This piece forms both the rim of a grilling basket's trough and its handle, 200,000 a year. From the middle of its front end, three upright supports are welded to its outside at 59, 143 and 227 mm, with inner faces 49.5 mm apart; two end bars are welded inside the front end, and two more inside the handle at 281 mm, where their outer sides are 20.5 mm apart; a wooden grip from 356 to 468 mm has side grooves, cut to suit the handle, with roots 22 mm apart, and must be clamped without fasteners; and a catch with a 28.4 × 11.2 mm opening slides on the handle ahead of the grip. Held by the grip over a fire, it carries 3 N of food at 143 mm and 2 N of basket at about 152 mm, and it must hang from a 10 mm hook behind the grip.

One closed loop of S355 wire does both jobs, so no weld joins the handle to the rim. Bending peaks where the grip begins: (3 × 213 + 2 × 204) N·mm over two 3 mm wires, 5.3 mm³, gives 198 MPa against a yield of 355 MPa. Wire of 2.5 mm would be above 320 MPa.

The sides are 50 mm apart outside, so each sinks about 0.25 mm into the supports in the weld. At the rear of the trough they slant in to legs with axes 23 mm apart. The legs then widen evenly to 24.4 mm at the round end. The grip's grooves need 25 mm, so the sprung legs clamp it, and at 28 mm overall they still pass through the catch. The round end leaves 17.5 mm behind the grip for the hook.

A CNC wire bender makes all bends in one plane, with 5 mm centre-line radii at the corners. The ends are butt welded on a straight leg, where the grip hides the joint.

CAD program (CadQuery, mm):

```python
"""Base frame."""

from math import atan2, cos, sin
import cadquery as cq

FRAME_D = 3
FRAME_R = 5
LENGTH = 490
RIM_Y = 23.5
SHOULDER_X, NECK_X = 263, 276
NECK_Y, LEG_Y = 11.5, 12.5  # the legs are drawn as bent, straight from the neck to the hanging end; the grip springs them apart
PINCH = 0.3  # a side, at the hanging end
END_R = LEG_Y - PINCH
END_X = LENGTH - FRAME_D - END_R
TAPER = atan2(END_R - NECK_Y, END_X - NECK_X)  # of a leg


def frame_path(*far):
    """The far side through the given corners, the nose, the near side, and a round end that joins them."""
    near = [(x, -y, z) for x, y, z in reversed(far)]
    points = [cq.Vector(*p) for p in (*far, *near)]
    sides = cq.Wire.makePolygon(points).fillet(FRAME_R)
    round_end = cq.Edge.makeTangentArc(points[-1], points[-1] - points[-2], points[0])
    return cq.Wire.assembleEdges([*sides, round_end])


def base_path():
    end = (END_X - END_R * sin(TAPER), END_R * cos(TAPER), 0)
    return frame_path(end, (NECK_X, NECK_Y, 0), (SHOULDER_X, RIM_Y, 0), (0, RIM_Y, 0))


path = base_path()
d = FRAME_D

result = (
    cq.Workplane(cq.Plane(origin=path.startPoint(), xDir=(0, 0, 1), normal=path.tangentAt(0)))
    .circle(d / 2)
    .sweep(path, transition="transformed")
)
```
